Petrol for a spraying drone: at least 5 L, with the level visible from +y. Coordinates are mm from the machine's centre line, z from the ground.

The tank hangs between two plates. M5 threaded inserts, self-tapping, 8 mm outside and 10 long, hold it at (±70, 246), at z = 472 below and z = 722 above. A spray tank ends at y = 193, and cables and hoses run near x = ±132. Two bosses for outlet and level switch are welded into 22 mm holes in the underside, at (11, 268) and (-36, 250).

The filler's mouth is centred at (0, 425, 761) and leans 27° outward. Its cap fits a 48 mm neck with one turn of thread, 2 mm high, lead 5, its middle starting 8 mm below the rim.

Landings reach 3 g. No fixing may leak. 120 a year.

A closed vessel with a bent neck, 120 times a year, suits rotational moulding. The tool is simple and the wall comes out in one piece. HDPE stands petrol, though it lets a little vapour through. Left uncoloured, it shows the level, and a raised panel on the +y face marks where to look.

The body is 250 x 100 x 250 mm with 3 mm walls. Inside, 244 x 94 x 244 mm gives 5.6 L. It stands 3 mm clear of the spray tank. The neck leaves the face below the tank's top, so filling traps air above about z = 690. Up to there the box holds 244 x 94 x 215 mm, or 4.9 L, and the hollow of the raised panel and the lower part of the neck add about 0.1 L each. About 5.1 L goes in, still over the 5 L needed.

The wall grows over pins in the mould and forms four blind pockets, 7 mm wide and 14 deep. The inserts cut their thread there and never reach the petrol. Full, the tank pulls about 140 N at 3 g, spread over the four inserts.

The neck curves out from the upper part of the +y face. Its thread is moulded on. The closed end is routed open to 30 mm, which leaves a lip for the cap's gasket.

CAD program (CadQuery, mm):

```python
"""Fuel tank."""

import math
import cadquery as cq

TANK_WALL = 3
VALLEY_R = 5
TANK_TOP = 722
SUMP_X = 125
SUMP_Z = 472
FUEL_Y, FUEL_R, GAUGE_R, GAUGE_Z, GAUGE_T = (196, 296), 10, 90, (498, 710), 3
FILLER_Y, FILLER_Z, FILLER_LEAN = 425, 761, -27
NECK_D, LIP_R = 48, 2
LEAD, BEAD, BEAD_Z = 5, 2, -8  # the neck has one turn of thread
SPOUT_ROOT, SPOUT_KNEE, SPOUT_BEND_R = (280, 657), 46, 50
NECK_LIP = 9
BEAD_CREST = 1.4
THREAD_START = 45
POCKET_D, POCKET_DEPTH, POCKET_NOSE_R = 7, 14, 3  # blind, for the inserts, whose thread leaves 2.5 of wall
FUEL_INSERTS = [(-70, 246), (70, 246)]
FUEL_OUTLET_AT = (11, 268)
FUEL_LEVEL_AT = (-36, 250)
PORT_D = 22


def revolved(profile, nose, nose_r):
    """The solid that (radius, z) corners sweep about the z axis, with the nose corner rounded."""
    face = (
        cq.Sketch()
        .polygon([*profile, profile[0]])
        .vertices(cq.selectors.NearestToPointSelector((*nose, 0)))
        .fillet(nose_r)
        .reset()
    )
    return cq.Workplane("XZ").placeSketch(face).revolve(360, (0, 0, 0), (0, 1, 0)).val()


# The middle of the filler's rim; z points out of the neck.
MOUTH = cq.Location((0, FILLER_Y, FILLER_Z), (1, 0, 0), FILLER_LEAN)


def down_neck(depth):
    """A place on the neck's axis, below the rim."""
    return MOUTH * cq.Location((0, 0, -depth))


FLANK = math.tan(math.radians(30))


def thread_bead(root, crest, z, lead):
    """One right-handed turn with 30 degree flanks, from height z upward."""
    foot = BEAD_CREST / 2 + abs(crest - root) * FLANK
    helix = cq.Wire.makeHelix(lead, lead, crest, cq.Vector(0, 0, z))
    return (
        cq.Workplane("XZ")
        .polyline([(root, z - foot), (crest, z - BEAD_CREST / 2), (crest, z + BEAD_CREST / 2), (root, z + foot)])
        .close()
        .sweep(helix, isFrenet=True)
    )


def finish_neck(form, inset):
    """Outside, the thread; inside, the round that the powder leaves under the lip."""
    r = NECK_D / 2
    if inset:
        rim = cq.selectors.NearestToPointSelector(down_neck(inset).toTuple()[0])
        return form.faces(rim).edges().fillet(LIP_R)
    bead = thread_bead(r - 0.3, r + BEAD, BEAD_Z, LEAD).val()
    turn = cq.Location((0, 0, 0), (0, 0, 1), THREAD_START)
    return form.union(cq.Workplane(obj=bead.moved(MOUTH * turn)))


def spout(inset):
    """The fuel filler's curved neck."""
    top = down_neck(inset)
    start = cq.Vector(*top.toTuple()[0])
    knee = cq.Vector(*down_neck(SPOUT_KNEE).toTuple()[0])
    root = cq.Vector(0, *SPOUT_ROOT)
    up, along = (start - knee).normalized(), (root - knee).normalized()
    setback = SPOUT_BEND_R / math.tan(up.getAngle(along) / 2)
    bend_start, bend_end = knee + up * setback, knee + along * setback
    way = cq.Wire.assembleEdges([
        cq.Edge.makeLine(start, bend_start),
        cq.Edge.makeTangentArc(bend_start, up * -1, bend_end),
        cq.Edge.makeLine(bend_end, root),
    ])
    return cq.Workplane(cq.Plane(top)).circle(NECK_D / 2 - inset).sweep(way, transition="transformed")


def fuel_tank_form(inset):
    back, front = FUEL_Y
    low, high = GAUGE_Z
    form = (
        cq.Workplane("XY", origin=(0, (back + front) / 2, (SUMP_Z + TANK_TOP) / 2))
        .box(2 * (SUMP_X - inset), front - back - 2 * inset, TANK_TOP - SUMP_Z - 2 * inset)
        .edges()
        .fillet(FUEL_R - inset)
    )
    r = GAUGE_R - inset / 2
    outline = (
        cq.Sketch()
        .rect(2 * r, high - low - inset)
        .vertices(">Y")
        .fillet(12)
        .reset()
        .vertices("<Y")
        .fillet(r - 2)
        .reset()
    )
    # the raised panel through which the fuel shows
    panel = (
        cq.Workplane("XZ", origin=(0, front - inset, (low + high) / 2))
        .placeSketch(outline)
        .extrude(-GAUGE_T, taper=45)
    )
    form = form.union(panel).union(spout(inset))
    # the valley where the spout leaves the panel
    panel_y = front - inset + GAUGE_T
    valley = cq.selectors.BoxSelector((-30, panel_y - 1, 630), (30, panel_y + 1, 700), boundingbox=True)
    form = form.edges(valley).fillet(VALLEY_R + inset)
    return finish_neck(form, inset)


FUEL_TANK_INSERTS = [cq.Location((x, y, SUMP_Z)) for x, y in FUEL_INSERTS] + [
    cq.Location((x, y, TANK_TOP), (1, 0, 0), 180) for x, y in FUEL_INSERTS
]


def insert_pockets(body, places):
    """The wall grows unbroken over a pin in the mould, so no fixing goes through to the liquid."""
    r, top = POCKET_D / 2 + TANK_WALL, POCKET_DEPTH + TANK_WALL
    boss = revolved(
        [(0, 1), (r + 0.4, 1), (r + 0.4, TANK_WALL), (r - 0.2, top), (0, top)],
        (r - 0.2, top),
        POCKET_NOSE_R + TANK_WALL,
    )
    pocket = revolved(
        [(0, 0), (POCKET_D / 2, 0), (POCKET_D / 2, POCKET_DEPTH), (0, POCKET_DEPTH)],
        (POCKET_D / 2, POCKET_DEPTH),
        POCKET_NOSE_R,
    )
    for place in places:
        body = body.union(cq.Workplane(obj=boss.moved(place)))
        body = body.cut(cq.Workplane(obj=pocket.moved(place)))
    return body


tank = fuel_tank_form(0).cut(fuel_tank_form(TANK_WALL))
tank = insert_pockets(tank, FUEL_TANK_INSERTS)

ports = (
    cq.Workplane("XY", origin=(0, 0, SUMP_Z))
    .pushPoints([FUEL_OUTLET_AT, FUEL_LEVEL_AT])
    .circle(PORT_D / 2)
    .extrude(TANK_WALL + 1)
)
filler_opening = (
    cq.Workplane(cq.Plane(MOUTH))
    .circle(NECK_D / 2 - NECK_LIP)
    .extrude(-2 * TANK_WALL)
)

result = tank.cut(ports).cut(filler_opening)
```
